Between the light unit and the rear tube of a zoom camera sits one fixed lens. This piece holds it and joins the two. All lengths run backward from its front face, which stops on the light unit's 43 mm shoulder.

- Light unit: male thread 40 x 1, 7.5 mm long.
- Lens: 18 mm across, 4 mm thick at the rim, 16 mm clear. Its rim starts at 11.5 mm.
- Lens retainer: ring with a 20 x 0.5 thread, 2.5 mm long, fitted from behind.
- Rear tube: 58 mm outside, female thread 54 x 0.75, 8 mm deep. Its end stops at 19.5 mm.
- It carries about 0.25 kg of tube and camera.
- No bright surfaces inside; lens and threads concentric.
- Yearly need: 200.

All features are round and share one axis, so this is a lathe piece in aluminium 6061-T6, black anodised. Lens seat and rear thread are cut in one chucking, which keeps the lens true to the camera side. The front thread follows in soft jaws.

From the front come a thread and its relief, 9 mm deep together, then a 2.5 mm lip with a 16 mm opening. The lens rests on the back of that lip, at 11.5 mm, in a seat of 18.06 mm. The seat is only 2 mm long, so the retainer's thread starts beside the rim and the ring can press on the glass.

The body is 58 mm across to match the tube. A 6.5 mm spigot carries the 54 mm thread and is bored to 48 mm. At its relief 2.3 mm of wall remains, ample for 0.25 kg. A shallow groove runs round the outside near the front.

The model, in build123d:

```python
"""Relay housing."""

import math
from build123d import *

EDGE = 0.3
GLASS_PLAY = 0.06
RELIEF, RELIEF_DEPTH = 1.5, 0.7  # thread reliefs
CROWN, FLINT = 1.517, 1.673  # refractive indices of N-BK7 and N-SF5
REAR_LENS = (18, 4, (107, 44.5, -83), 1.8, (FLINT, CROWN))
LENS_LAND = 1  # flat seat at the lens's rim
CELL = (20, 0.5)
LENS_SEAT, LENS_CLEAR = REAR_LENS[0] + GLASS_PLAY, REAR_LENS[0] - 2 * LENS_LAND  # the lens held here is as wide as REAR_LENS, another lens of the camera
TUBE_D = 58
BLOCK_THREAD = (40, 1)
RELAY_L, RELAY_SPIGOT, TUBE_THREAD, RELAY_MOUTH, RELAY_LIP, SEAM_EDGE = 19.5, 6.5, (54, 0.75), 9, 2.5, 0.6
RELAY_OUT = [(TUBE_D, RELAY_L), (TUBE_THREAD[0], RELAY_SPIGOT)]
RELAY_IN = [(BLOCK_THREAD[0], RELAY_MOUTH), (LENS_CLEAR, RELAY_LIP), (LENS_SEAT, 2), (CELL[0], 5),
            (48, RELAY_L + RELAY_SPIGOT - RELAY_MOUTH - RELAY_LIP - 7)]
RELAY_GROOVES = [(TUBE_D - 1, 2.5, 1), (TUBE_THREAD[0] - 2 * RELIEF_DEPTH, RELAY_L, RELIEF)]
RELAY_RELIEFS = [(BLOCK_THREAD[0] + 0.2, RELAY_MOUTH - RELIEF, RELIEF)]


def length_of(steps):
    return sum(length for _, length in steps)


def contour(steps, edge=EDGE, bore=False):
    """Corners (radius, z) of a run of steps, each outer corner broken. A pair of diameters is a cone."""
    ends = [d if isinstance(d, tuple) else (d, d) for d, _ in steps]
    way, z, points = (1 if bore else -1), 0, []
    for k, ((first, last), (_, length)) in enumerate(zip(ends, steps)):
        before = way * (ends[k - 1][1] - first) / 2 if k else edge
        after = way * (ends[k + 1][0] - last) / 2 if k + 1 < len(steps) else edge
        a, b = (0 if first != last else max(0, min(edge, drop)) for drop in (before, after))
        for point in ((first / 2 + way * a, z), (first / 2, z + a), (last / 2, z + length - b), (last / 2 + way * b, z + length)):
            if not points or math.dist(point, points[-1]) > 1e-6:
                points.append(point)
        z += length
    return points


def section(outside, inside=None, grooves=(), reliefs=(), edge=EDGE):
    """Half section of a turned piece, with its grooves outside and its reliefs inside."""
    hole = contour(inside, min(edge, EDGE), bore=True) if inside else [(0, 0), (0, length_of(outside))]
    with BuildSketch(Plane.XZ) as half:
        Polygon(*contour(outside, edge), *reversed(hole), align=None)
        for d, z, width in grooves:
            with Locations((d / 2, z)):
                Rectangle(d, width, align=Align.MIN, mode=Mode.SUBTRACT)
        for d, z, width in reliefs:
            with Locations((0, z)):
                Rectangle(d / 2, width, align=Align.MIN, mode=Mode.SUBTRACT)
    return half.sketch


with BuildPart() as housing:
    revolve(section(RELAY_OUT, RELAY_IN, RELAY_GROOVES, RELAY_RELIEFS, SEAM_EDGE))

result = housing.part
```
